- Protects the battery low on a humanoid's back. If the robot, about 60 kg, falls backward, the blow must go into the frame and not into the pack.
- Datum: the hip roll axes at mid-body; y back, z up.
- Battery: x = ±100, y = 68 to 146, z = 138 to 318. Its ears, with their screw heads, reach x = ±114.7 at y = 65 to 73, z = 150 to 170 and 286 to 306. Its switch (x = 30) and charging socket (x = -30), both at z = 290 and up to 19 across, reach y = 151 and must stay usable.
- Frame: side plates with outer faces at x = ±115 and M4 threads at y = 54, z = 200 and 265. A bulkhead has its back face at y = 65 and is ±116.5 wide, notched at those threads.
- Above, the back panel begins at z = 334. Below, cables rise to z = 122.
- The pack needs air. The cover comes off at each battery change, with the robot hanging.
- 100 a year; no press tools.

A fall is what sets the material: I want metal with a direct path to the frame. A hood folded from 2 mm 5052 sheet needs only a laser and four bends, and this alloy takes a bend radius of 2 mm.

The back stands at y = 155, its inside 7 mm behind the pack. The two sides run forward and butt with their edges on the bulkhead, so a blow on the back travels through the sides and past the battery. How much they stand before they buckle, and the back before it bows onto the pack, is to be tested.

Two tabs on each side reach on through the bulkhead's notches to the side plates, where four M4 screws hold the hood. Roof and floor are folded in between the sides.

Two 24 mm holes give access to switch and socket, which end 4 mm inside the face. They set the back's place: at y = 152 they would end only 1 mm inside, and a floor that presses the back in further would strike them and send the blow into the pack. At y = 155 the back can give 4 mm first. A floor still strikes them 3 mm before the sheet meets the pack, so the test must show that the back gives less than 4 mm. Eighteen slots, in a row at top and bottom, let air through. Tumbling takes off the laser's burr before painting.

CAD program (FreeCAD, mm):

```python
"""Battery cover. A folded hood that leads a backward fall past the pack into the frame"""

import math
import FreeCAD as App
import Part
from FreeCAD import Vector

CLEAR = {4: 4.5}  # ISO 273, medium
X, Y, Z = Vector(1, 0, 0), Vector(0, 1, 0), Vector(0, 0, 1)
WAYS = {"x": X, "y": Y, "z": Z}


def spot(axis, level, u=0, v=0):
    """The point at that level along an axis; u and v are its other two coordinates in the order x, y, z."""
    return Vector(*{"x": (level, u, v), "y": (u, level, v), "z": (u, v, level)}[axis])


FRAME_HALF_DEPTH = 62
SIDE_OUT = 115
BULKHEAD_T = 3
TAB_H = 20
BULKHEAD_OUT = FRAME_HALF_DEPTH + BULKHEAD_T
MAIN_SWITCH = (30, 290)
CHARGE_SOCKET = (-30, 290)
BATTERY_COVER_Z, BATTERY_COVER_BACK, HOOD_T, HOOD_FRONTS = (132, 333), 155, 2, (BULKHEAD_OUT + 1, 88)  # its back's face stands 4 behind switch and socket; its bends have the sheet's thickness for a radius; how far its floor and its roof reach
BATTERY_COVER_BOLTS = ((54, 200), (54, 265))  # M4, as (y, z), the same on both sides


def outline(axis, level, *corners):
    """A polygon across an axis; a third number rounds that corner."""
    points = [spot(axis, level, c[0], c[1]) for c in corners]
    ends, edges = [], []
    for i, (c, here) in enumerate(zip(corners, points)):
        r = c[2] if len(c) > 2 else 0
        if not r:
            ends.append((here, here, None))
            continue
        a = (points[i - 1] - here).normalize()
        b = (points[(i + 1) % len(points)] - here).normalize()
        half = a.getAngle(b) / 2
        back = r / math.tan(half)
        middle = here + (a + b).normalize() * (r / math.sin(half) - r)
        ends.append((here + a * back, here + b * back, middle))
    for i, (start, end, middle) in enumerate(ends):
        if middle is not None:
            edges.append(Part.Arc(start, middle, end).toShape())
        following = ends[(i + 1) % len(ends)][0]
        if (following - end).Length > 1e-6:
            edges.append(Part.LineSegment(end, following).toShape())
    return Part.Face(Part.Wire(edges))


def slab(axis, a, b, *corners):
    """Extrudes an outline along an axis from level a to level b."""
    return outline(axis, a, *corners).extrude(WAYS[axis] * (b - a))


def hood_side():
    """A side of the hood as (y, z): its edge butts on the rear bulkhead, and two tabs reach past it to the side plate."""
    low, high = BATTERY_COVER_Z[0] + 2 * HOOD_T, BATTERY_COVER_Z[1] - 2 * HOOD_T
    tabs = [corner for y, z in BATTERY_COVER_BOLTS for corner in (
        (BULKHEAD_OUT, z - TAB_H / 2),
        (y - 7, z - TAB_H / 2, 3),
        (y - 7, z + TAB_H / 2, 3),
        (BULKHEAD_OUT, z + TAB_H / 2))]
    return [(BATTERY_COVER_BACK, high), (BATTERY_COVER_BACK, low), (BULKHEAD_OUT, low), *tabs, (BULKHEAD_OUT, high)]


def hood_openings():
    """Vents, and holes for switch and charger."""
    low, high = BATTERY_COVER_Z
    start = BATTERY_COVER_BACK - HOOD_T
    openings = [Part.makeCylinder(12, HOOD_T, Vector(x, start, z), Y) for x, z in (MAIN_SWITCH, CHARGE_SOCKET)]
    for k in range(-4, 5):
        for z in (low + 12, high - 26):
            u0, u1 = 18 * k - 2, 18 * k + 2
            openings.append(slab("y", start, BATTERY_COVER_BACK, (u0, z, 2), (u1, z, 2), (u1, z + 14, 2), (u0, z + 14, 2)))
    return openings


(low, high), back, t, (floor, roof) = BATTERY_COVER_Z, BATTERY_COVER_BACK, HOOD_T, HOOD_FRONTS


def plan(wall):
    x, y, r = SIDE_OUT + wall, back - t + wall, t + wall
    return [(x, 0), (x, y, r), (-x, y, r), (-x, 0)]


# Back and sides
sides = slab("z", low, high, *plan(t)).cut(slab("z", low, high, *plan(0)))
sides = sides.common(slab("x", -2 * SIDE_OUT, 2 * SIDE_OUT, *hood_side()))

# Floor, back and roof
x0, x1 = t - SIDE_OUT, SIDE_OUT - t
shell = slab("x", x0, x1, (floor, low), (back, low, 2 * t), (back, high, 2 * t), (roof, high))
shell = shell.cut(slab("x", x0, x1, (0, low + t), (back - t, low + t, t), (back - t, high - t, t), (0, high - t)))

cover = sides.fuse(shell).removeSplitter()
cover = cover.cut(Part.makeCompound(hood_openings()))

# Clearance holes, through both sides
width = 2 * (SIDE_OUT + t)
holes = [Part.makeCylinder(CLEAR[4] / 2, width, Vector(-width / 2, y, z), X) for y, z in BATTERY_COVER_BOLTS]
result = cover.cut(Part.makeCompound(holes)).removeSplitter()
Part.show(result)
```
